A chain in a robot's forearm tilts the wrist through this shaft. Positions are in mm from the forearm's middle plane, positive to the right.

- Ball bearings, 30 bore: inner rings at ±66 to ±79.
- Chain wheel: 30 bore with two opposite keyways 8 wide, hub from 13 to 58. It takes square-ended keys 8 × 7 × 45.
- Loose spacers of 30.2 bore and 37 outside fill 5 to 13 and 58 to 66.
- Wrist cheeks: a square pocket, 24.06 wide, from 89 to 103.5 on each side. Both must turn together.
- Torque 282 N m, 410 peak, both ways. Chain pull 9 kN peak, at 42.5.
- The shaft enters from the left, through the spacers and the chain wheel.
- The chain wheel must not drift sideways.
- Outdoor use; 30 a year.

One shaft collects the chain's torque and gives it to both cheeks. It is turned from 42CrMo4 in two chuckings, its key seats and squares are milled, and it is phosphated.

A 36 mm collar from −66 to 5 sets every position. The left bearing rests on one end; spacer, chain wheel, second spacer and right bearing stack against the other. As the shaft enters from the left, everything to the right of the collar is 30.01 mm or less.

The chain's peak pull bends the shaft by 9 kN × 115/145 × 30 mm = 214 N m. With both key seats cut out, that is about 110 MPa. The keys carry 410 / 0.015 = 27.3 kN. If one takes two thirds of it, its 3 × 45 mm in the hub bear 135 MPa.

The ends are milled to 24 mm squares, 14 mm long, which drive the cheeks without further parts. Their corners are rounded by the 30 mm diameter, so the bearings slide over them.

CAD program (FreeCAD, mm):

```python
"""Wrist shaft. z runs toward the robot's right."""

import FreeCAD as App
import Part
from FreeCAD import Vector

KEY = {10: (3, 3, 1.8), 30: (8, 7, 4)}  # DIN 6885 keys by shaft: width, height, depth in the shaft
JOURNAL = 0.01
WRIST_HUB = (13, 58)
WRIST_BEARING, WRIST_BEARING_Y = (30, 38, 55, 13), 66  # 6006
SPROCKET_SPACER = WRIST_BEARING_Y - WRIST_HUB[1]
SQUARE, SQUARE_Y = 24, (89, 103)


def turned(profile):
    """Revolves corners (diameter, z) about z."""
    points = [Vector(diameter / 2, 0, z) for diameter, z in profile]
    face = Part.Face(Part.makePolygon(points + points[:1]))
    return face.revolve(Vector(0, 0, 0), Vector(0, 0, 1), 360)


def key_floor(shaft):
    return shaft / 2 - KEY[shaft][2]


def key_seat(shaft, length, z, side=1):
    half = KEY[shaft][0] / 2
    x = side * key_floor(shaft)
    low, high = z - length / 2 + half, z + length / 2 - half
    a, b = Vector(x, -half, low), Vector(x, half, low)
    c, d = Vector(x, half, high), Vector(x, -half, high)
    wire = Part.Wire([
        Part.Arc(a, Vector(x, 0, low - half), b).toShape(),
        Part.LineSegment(b, c).toShape(),
        Part.Arc(c, Vector(x, 0, high + half), d).toShape(),
        Part.LineSegment(d, a).toShape(),
    ])
    return Part.Face(wire).extrude(Vector(side * shaft - x, 0, 0))


d, (start, end) = WRIST_BEARING[0], SQUARE_Y
seat, collar, (low, high) = d + JOURNAL, WRIST_HUB[0] - SPROCKET_SPACER, WRIST_HUB
chamfer = 1
shaft = turned([
    (0, -end),
    (seat - 2 * chamfer, -end),
    (seat, -end + chamfer),
    (seat, -WRIST_BEARING_Y),
    (d + 6, -WRIST_BEARING_Y),
    (d + 6, collar),
    (seat, collar),
    (seat, end - chamfer),
    (seat - 2 * chamfer, end),
    (0, end),
])
for side in (-1, 1):
    shaft = shaft.cut(key_seat(d, high - low + KEY[d][0], (low + high) / 2, side))
    bottom = start if side > 0 else -end
    flat = Part.makeBox(SQUARE, d, end - start, Vector(SQUARE / 2, -d / 2, bottom))
    for angle in (0, 90, 180, 270):
        shaft = shaft.cut(flat.rotated(Vector(0, 0, 0), Vector(0, 0, 1), angle))

result = shaft
Part.show(result)
```
